- Job: fixes one end of a two-motor filament feeder to a printer carriage. The same part must serve both ends, turned 180° about z.
- Datum: x from the feeder's middle; y along the filament and z toward the carriage, from the motor's axis.
- Carriage plate at z 24.5; its M3 screws arrive from the far side at x 9.5 and 28, y ±25.
- Motor's face at x 36, housing's face at x 33. Three M3 screws clamp the stack, on a 31 mm square; the free corner changes side with the end.
- A 25.6 mm ring on the housing passes through to locate the motor.
- The housing's top is at z 21. A hex key needs 5 mm free each side of the middle.
- Carries 0.3 kg, centred near x 48, at 10 m/s² plus gravity.
- 2,000 a year.

Two flat faces at a right angle suggest extruded angle. I saw it from aluminium 6061, mill the outline and the inside corner, then drill and tap. Such angle usually comes with a rounded root, and the housing's square edge lies only 0.5 mm below that corner: a radius of more than 0.5 mm left there would hold the leg off the housing.

The leg is 3 mm thick and fills the gap between housing and motor. Its 26 mm bore leaves 0.2 mm round the ring, so the bracket has no say in where the motor sits. All four holes of the 31 mm square are drilled, 3.4 mm wide, which lets one part serve either end.

The mounting face is also 3 mm thick. Its M3 threads keep 2.5 mm, or five turns, below the countersink. It is 58 mm long, which leaves 4 mm from each hole's centre to the end, and it starts at x 5.5 to leave room for the key.

The load is small: 0.3 kg x 20 m/s² = 6 N, 20 mm beyond the screws, gives about 2 MPa across the 42 x 3 mm section beside the leg.

The part in FreeCAD (millimetres):

```python
"""Bracket."""

import FreeCAD as App
import Part
from FreeCAD import Vector

BOLT_SQUARE = 31
SHELL_X = 33
PLATE = 3
MOTOR_X = SHELL_X + PLATE
HALF = 21
CORNER = 3.5
M3 = 3
M3_CLEAR = 3.4
BRACKET_BORE = 26
PLATE_Z, PLATE_X, PLATE_Y, PLATE_R, EDGE = 24.5, (5.5, 32), 29, 1.5, 0.5
PLATE_HOLES = [(x, y) for x in (9.5, 28) for y in (-25, 25)]

# leg with the NEMA 17 face
outline = [
    (-HALF, PLATE_Z),
    (-HALF, CORNER - HALF),
    (CORNER - HALF, -HALF),
    (HALF - CORNER, -HALF),
    (HALF, CORNER - HALF),
    (HALF, PLATE_Z),
]
points = [Vector(SHELL_X, y, z) for y, z in outline]
leg = Part.Face(Part.makePolygon(points + points[:1])).extrude(Vector(PLATE, 0, 0))

# mounting face
plate = Part.makeBox(
    PLATE_X[1] - PLATE_X[0], 2 * PLATE_Y, PLATE,
    Vector(PLATE_X[0], -PLATE_Y, PLATE_Z - PLATE),
)
upright = [e for e in plate.Edges if abs(e.Vertexes[0].Z - e.Vertexes[-1].Z) > 1e-6]
plate = plate.makeFillet(PLATE_R, upright)
web = Part.makeBox(
    SHELL_X - PLATE_X[0], 2 * HALF, PLATE,
    Vector(PLATE_X[0], -HALF, PLATE_Z - PLATE),
)

bracket = leg.fuse([plate, web]).removeSplitter()
rim = [
    e for e in bracket.Edges
    if all(abs(v.Z - PLATE_Z) < 1e-6 for v in e.Vertexes)
    or all(abs(v.X - MOTOR_X) < 1e-6 for v in e.Vertexes)
]
bracket = bracket.makeChamfer(EDGE, rim)

holes = [Part.makeCylinder(BRACKET_BORE / 2, PLATE, Vector(SHELL_X, 0, 0), Vector(1, 0, 0))]
for y in (-BOLT_SQUARE / 2, BOLT_SQUARE / 2):
    for z in (-BOLT_SQUARE / 2, BOLT_SQUARE / 2):
        holes.append(
            Part.makeCylinder(M3_CLEAR / 2, PLATE, Vector(SHELL_X, y, z), Vector(1, 0, 0))
        )
bracket = bracket.cut(holes)

for x, y in PLATE_HOLES:  # tapped M3
    hole = Part.makeCylinder(M3 / 2, PLATE, Vector(x, y, PLATE_Z - PLATE))
    sink = Part.makeCone(M3 / 2, M3 / 2 + EDGE, EDGE, Vector(x, y, PLATE_Z - EDGE))
    bracket = bracket.cut(hole).cut(sink)

result = bracket
Part.show(result)
```
